A toy robot is switched on by a round button in its chest, and this is the piece the child's finger meets. Take the front face of the circuit board behind it as the datum.

A tact switch on the board has its tip 5 mm up, needs 1.6 N, moves 0.25 mm and returns by its own spring. At rest the button must leave it 0.35 mm of free play, so that nothing presses it in transit. The chest has a round guide of 11.3 mm bore. The guide's inner end lies 7.1 mm above the board and the middle of its mouth about 11.8 mm. The chest slopes there, so the mouth's lower edge lies at about 12.7 mm and its upper edge at about 10.3 mm. The button goes in from behind before the board is fitted, and must not come out at the front. It should be easy to find by touch, and a full press must not need a fingernail. Indoor use; 100,000 a year.

The button is a moulded ABS cap, 11 mm across, with 0.3 to 0.5 mm of play in its guide. A 13 mm flange, 1.2 mm thick, meets the guide's inner end and keeps the cap in.

A central stem, 2.4 mm across, ends 1.75 mm below the flange's upper face. With that face 7.1 mm above the board, the tip rests at 5.35 mm, which is the 0.35 mm of free play over the switch.

The cap is 6.95 mm high in all, so its domed top rests at 12.3 mm, about 0.5 mm proud of the middle of the mouth. Its rim, at 11.7 mm, stands about 1.4 mm proud at the mouth's upper edge and lies about 1 mm deep at the lower. A full press of 0.6 mm brings the middle about level and leaves the upper edge proud, so a fingertip is enough.

Inside, the cap is hollow round the stem. The skirt is about 1.3 mm thick and the top about 1.5 mm. But the solid stem is 2.6 mm thick at its root, 1.7 times the top, so as drawn it is likely to leave a sink mark in the middle of the face that shows. Before the mould is cut, the stem must be cored from its tip with a blind hole 1.2 mm across and 5.4 mm deep. That leaves a wall of about 0.7 mm at the root, about half the top. The skirt above the flange narrows slightly toward the top, so it leaves the mould and slides freely.

The model, in CadQuery:

```python
"""Power button. Its origin is the tip of its stem, which rests 5.35 mm above the board's front face; z points out of the chest."""

import cadquery as cq

BUTTON_D = 11
SWITCH_H = 5
BUTTON_GAP = 0.35
BOARD_T = 1.2
SEAT_Y, SENSOR_Y = 24.1, 15.4  # measured forward through the robot: 0.4 mm in front of the guide's inner end, and the back of the circuit board
SENSOR_FACE = SENSOR_Y + BOARD_T
BUTTON_FLANGE = SEAT_Y - 0.4 - SENSOR_FACE - SWITCH_H - BUTTON_GAP  # over the tip of its stem

r, flange = BUTTON_D / 2, BUTTON_FLANGE
result = (
    cq.Workplane("XZ")
    .moveTo(1, flange + 5.2)
    .lineTo(0, flange + 5.2)
    .lineTo(0, 0)
    .lineTo(1.2, 0)
    .lineTo(1.3, flange + 3.7)
    .lineTo(r - 1.4, flange + 3.4)
    .lineTo(r - 1.3, flange - 1.2)
    .lineTo(r + 1, flange - 1.2)
    .lineTo(r + 1, flange)
    .lineTo(r, flange)
    .lineTo(r - 0.1, flange + 4.6)
    .radiusArc((1, flange + 5.2), -24)
    .close()
    .revolve(360, (0, 0, 0), (0, 1, 0))
)
```
